A float for an amphibious toy's tail, which floods in use:
- Datum: centre of a screw head (Ø5, 2.2 high) on the tail's inside floor; y forward, z up; mm.
- Floor half-width: 25 at y 4, 14 at its rear wall, y −9.
- A well opens in it. Half-widths at the top: 18 at y 53, 13 at 27, 6 at its rear end, y 8; at the bottom, z −27: 6 at y 55, 5 at 37, 3 at 22.
- In the well's bottom a Ø3 drain at y 59 and a screw head at y 65 stay free.
- Posts Ø9 stand at (±29, 45), (±40, −3) and (±26, −10). Thin plates at y 17 begin at x ±25.
- A rib of the lid above comes down to z 23.5 at y 22, x ±14.

It drops in, fills the room and stays put. 100,000 yearly.

Block and plug are one piece, so the well locates the block sideways and to the rear, and nothing needs glue. Closed-cell foam of 30 g a litre gives the lift even when the tail is full of water.

The block is 48 mm wide, just inside the thin plates at each side, and its rear corners are cut off to pass the last posts. It stands 0.2 mm off the floor and ends 0.1 mm under the lid's rib, which keeps it from floating up. At about 2,230 mm² by 23 mm it displaces some 50 cm³. The plug adds to that.

The plug keeps 0.3 mm from the well's walls and starts at y 56, so that the drain and the second screw stay open. A 6.4 mm pocket takes the screw head at the datum, which stops the float within 1 mm if it slides forward. The shut mould parts where block meets plug, and both taper away from there by at least 1.5°.

The part in build123d (millimetres):

```python
"""Stern foam. A block on the tail tray, with a plug that fills the well. The origin is the toy's: the brief's datum lies at (0, -117, 106.6)."""

from math import cos, radians, sin, tan
from build123d import *

HULL_WALL = 1.6
DRAFT = 0.7
BOSS = 5.2
FOAM_GAP = 0.2
TRAY_Z = 105
WELL_Z = 78
WELL_RIM = [(20, -34, 4), (20, -64, 60), (15, -90, 60), (7.5, -110, 4)]
WELL_FLOOR = [(7, -41, 3), (7, -62, 20), (6, -80, 20), (4, -96, 3)]
TAIL_KEEL_SCREWS = ((-117, TRAY_Z), (-52, WELL_Z))
FLOAT_GAP = 0.3
STERN_FOAM = [(24, -76, 3), (24, -112, 6), (13.5, -125.5, 3)]
STERN_FOAM_Z = 130
WELL_FOAM_Y = -61


def both(half):
    """A closed outline from its right half."""
    return [*half[::-1], *[(-p[0], *p[1:]) for p in half if p[0]]]


def rectangle(x0, x1, y0, y1, r=0):
    return [(x0, y0, r), (x1, y0, r), (x1, y1, r), (x0, y1, r)]


def corners(points):
    """For each corner of an outline: its place, the ways to its neighbours, its inward mitre, its radius and whether it is convex."""
    spots = [Vector(p[0], p[1]) for p in points]
    hand = 1 if sum(a.cross(b).Z for a, b in zip(spots, spots[1:] + spots[:1])) > 0 else -1
    for k, p in enumerate(points):
        back, on = spots[k - 1] - spots[k], spots[(k + 1) % len(spots)] - spots[k]
        n1, n2 = (Vector(-v.Y, v.X).normalized() * hand for v in (-back, on))
        yield spots[k], back, on, (n1 + n2) / (1 + n1.dot(n2)), p[2] if len(p) > 2 else 0, on.cross(back).Z * hand > 0


def inset(points, depth):
    return [((at + mitre * depth).X, (at + mitre * depth).Y, r and max(r - depth * (1 if convex else -1), 0.4)) for at, _, _, mitre, r, convex in corners(points)]


def ring(points, z, soft=False):
    """The outline as a wire at height z (or z(y)), its corners rounded; soft corners are parabolic blends of that length."""
    lift = lambda v: Vector(v.X, v.Y, z(v.Y) if callable(z) else z)
    bends = []
    for at, back, on, _, r, _ in corners(points):
        half = radians(back.get_angle(on)) / 2
        reach = r if soft or not r else r / tan(half)
        if soft and r:
            a, b = (at + v.normalized() * min(reach, 0.7 * v.length) for v in (back, on))
            bends.append((lift(a), Edge.make_bezier(lift(a), lift(at), lift(b)), lift(b)))
        elif r:
            reach = min(reach, 0.48 * back.length, 0.48 * on.length)
            a, b = (at + v.normalized() * reach for v in (back, on))
            middle = at + (a + b - at * 2).normalized() * (reach * (1 - sin(half)) / cos(half))
            bends.append((lift(a), Edge.make_three_point_arc(lift(a), lift(middle), lift(b)), lift(b)))
        else:
            bends.append((lift(at), None, lift(at)))
    return Wire([e for (_, bend, end), (start, _, _) in zip(bends, bends[1:] + bends[:1]) for e in (bend, Edge.make_line(end, start)) if e])


def taper(points, z0, z1, draft=DRAFT):
    """The outline at z0, carried to z1 and drawn in by the draft (out, if that is negative)."""
    if not draft:
        return Solid.extrude(Face(ring(points, z0)), (0, 0, z1 - z0))
    return Solid.make_loft([ring(points, z0), ring(inset(points, abs(z1 - z0) * tan(radians(draft))), z1)], ruled=True)


def pin(at, z0, z1, d, draft=0):
    """A round of diameter d at z0 that grows by the draft toward z1."""
    base, high = Plane((*at, z0), x_dir=(1, 0, 0), z_dir=(0, 0, z1 - z0)), abs(z1 - z0)
    return Solid.make_cone(d / 2, d / 2 + high * tan(radians(draft)), high, base) if draft else Solid.make_cylinder(d / 2, high, base)


def between(a, b, z):
    """The half outline at height z on the straight way from one level to another."""
    return [tuple(u + (v - u) * (z - a[0]) / (b[0] - a[0]) for u, v in zip(p, q)) for p, q in zip(a[1], b[1])]


def trough(rim, floor, z_rim, z_floor, wall, inward):
    """A trough with straight sides from a little above its rim down to its floor; with wall, the room inside it."""
    outline = lambda z: inset(both(between((z_rim, rim), (z_floor, floor), z)), wall * inward)
    return Solid.make_loft([ring(outline(z), z) for z in (z_floor + wall, z_rim + 0.5 + wall / 2)], ruled=True)


FOAM_HOLE = BOSS + 1.2


def head_rooms(screws):
    """Pockets in a float for the heads of a keel's screws."""
    return [pin((0, y), z + HULL_WALL + 3, z, FOAM_HOLE, 2) for y, z in screws]


STERN_FOAM_FOOT = TRAY_Z + HULL_WALL + FOAM_GAP

with BuildPart() as block:
    add(trough(WELL_RIM, WELL_FLOOR, TRAY_Z + 1, WELL_Z, HULL_WALL + FLOAT_GAP, 1.05))
    add(taper(rectangle(-30, 30, -130, WELL_FOAM_Y), STERN_FOAM_FOOT, WELL_Z, 1.5), mode=Mode.INTERSECT)
    add(taper(both(STERN_FOAM), STERN_FOAM_FOOT, STERN_FOAM_Z, 1.5))
    add(head_rooms(TAIL_KEEL_SCREWS[:1]), mode=Mode.SUBTRACT)

result = block.part
```
